A sensor mast stands on top of an equipment box, and the box's lid must come off without moving it. This part closes the roof under the mast. Measured from the middle of the 30 mm wide cross rail that carries the mast, the box's front face is at -44 mm and the lid begins at 17 mm; across, the box measures 624 mm. The mast's 30 mm wide foot is drawn down onto the rail by M8 screws at ±150 mm. Side rails offer M6 nuts at ±295 mm on the same line. Three sensor leads, 4 to 6 mm thick, must come up between front panel and cross rail, which leave a gap of 27 mm, near one side. Outdoor use, 60 a year.

The mast's screws squeeze this strip between foot and rail, so it must not creep, or the mast would work loose. That rules out plastic and rubber. Aluminium sheet of 2 mm, 5052, does it, and laser cutting gives the outline and every hole in one go.

The strip is 60 mm wide and leaves a 1 mm seam to the lid, enough for the paint and for lifting the lid out. It reaches the outer faces of the box on three sides, with the two front corners rounded to 3 mm.

Two 9 mm holes let the mast's screws through, and two M6 screws hold the ends to the side rails. The leads share one 22 mm hole, centred in the 27 mm gap, with a grommet against chafing. Powder coat protects the sheet, but it is a plastic too and would creep under the mast. Both faces must therefore be masked before coating, 32 mm wide and 332 mm long about the rail's middle, which bares the seat of the 330 mm long foot and 1 mm round it. Bare 5052 stands the weather there.

Rain has two ways in to the equipment, and both are closed. A plain grommet would leave most of the 22 mm hole open round the leads, so the grommet has a closed membrane that each lead pierces. Below the sheet it may be 26 mm across at most, as the rail's side is 13 mm from the hole's middle. The seam starts 1 mm beyond the rail's edge with nothing under it, so once the lid is on, the seam is filled with neutral silicone sealant over its whole 624 mm; a knife frees the lid, and the bead is renewed afterwards. A foam cord along the rail's side wouldn't close the seam, as two stays, 30 mm wide, meet the rail there at ±120 mm, flush with its top.

The part in CadQuery (millimetres):

```python
"""Mast strip. The cross rail's middle is at x = 682, y = 0; the lid lies toward +x, and the strip's underside is z = 0."""

import cadquery as cq

CLEAR = {3: 3.4, 4: 4.5, 5: 5.5, 6: 6.6, 8: 9, 10: 11, 12: 13}
BOTH = (1, -1)
RAIL_W = 30
POST = 30
DECK_X = 640
PANEL_T = 2
MODULE_Y = 310
MODULE_RAIL_Y = MODULE_Y - RAIL_W / 2
MAST_X = 682
LID_FROM, LID_SEAM = MAST_X + POST / 2 + 2, 1  # the mast stands on a strip of its own, so that the lid comes off; sealant fills the seam
MAST_LOW_Y = 150

STRIP_SCREWS = [(MAST_X, s * MODULE_RAIL_Y) for s in BOTH]
MAST_WAY, MAST_WAY_D = (654, -258), 22  # for a grommet with a closed membrane

a, b, w = DECK_X - PANEL_T, LID_FROM - LID_SEAM, MODULE_Y + PANEL_T
strip = (
    cq.Workplane("XY")
    .box(b - a, 2 * w, PANEL_T, centered=False)
    .translate((a, -w, 0))
    .edges("|Z and <X")
    .fillet(3)
    .faces(">Z")
    .workplane(origin=(0, 0, 0))
    .pushPoints(STRIP_SCREWS)
    .hole(CLEAR[6])
    .pushPoints([(MAST_X, s * MAST_LOW_Y) for s in BOTH])
    .hole(CLEAR[8])
    .pushPoints([MAST_WAY])
    .hole(MAST_WAY_D)
)

result = strip
```
